Sound from a small boxed speaker must leave through slots in a plastic wall and not leak back into the case, where two microphones listen. The speaker's front is a flat rim, 26 mm outside and 20 mm inside, round a moving cone. Once its two ears are screwed down, the rim stands 1.0 mm from the wall. On the wall a locating ring, 26.4 mm in inside diameter, surrounds the place. Close the gap between rim and wall all the way round, take up moulding tolerances, and keep clear of the cone. The seal must stay put while the speaker is lowered in by hand. It sees dry room air and speech-level vibration. We build 5,000 a year, one in each.

A hard washer would either rattle or lift the ears off their seats, since the 1.0 mm gap varies with the mouldings. Soft self-adhesive foam, 1.5 mm thick when free, closes it with a squeeze of a third, and still seals if the gap grows by a few tenths.

The ring is 26.1 mm outside, so it drops into the locating ring with 0.15 mm to spare a side and centres itself. Its hole is 20 mm, the full width of the cone's opening, so the foam covers the rim and nothing else.

The adhesive face goes on the wall, where it holds the ring while the speaker comes down on it. A flat ring from sheet needs only a steel-rule die.

CAD program (build123d, mm):

```python
"""Speaker gasket. Drawn at its free thickness."""

from build123d import *

SPEAKER_D = 26
CONE_D = 20
RING_T = 1.5

with BuildPart() as gasket:
    with BuildSketch():
        Circle(SPEAKER_D / 2 + 0.05)
        Circle(CONE_D / 2, mode=Mode.SUBTRACT)
    extrude(amount=RING_T)

result = gasket.part
```
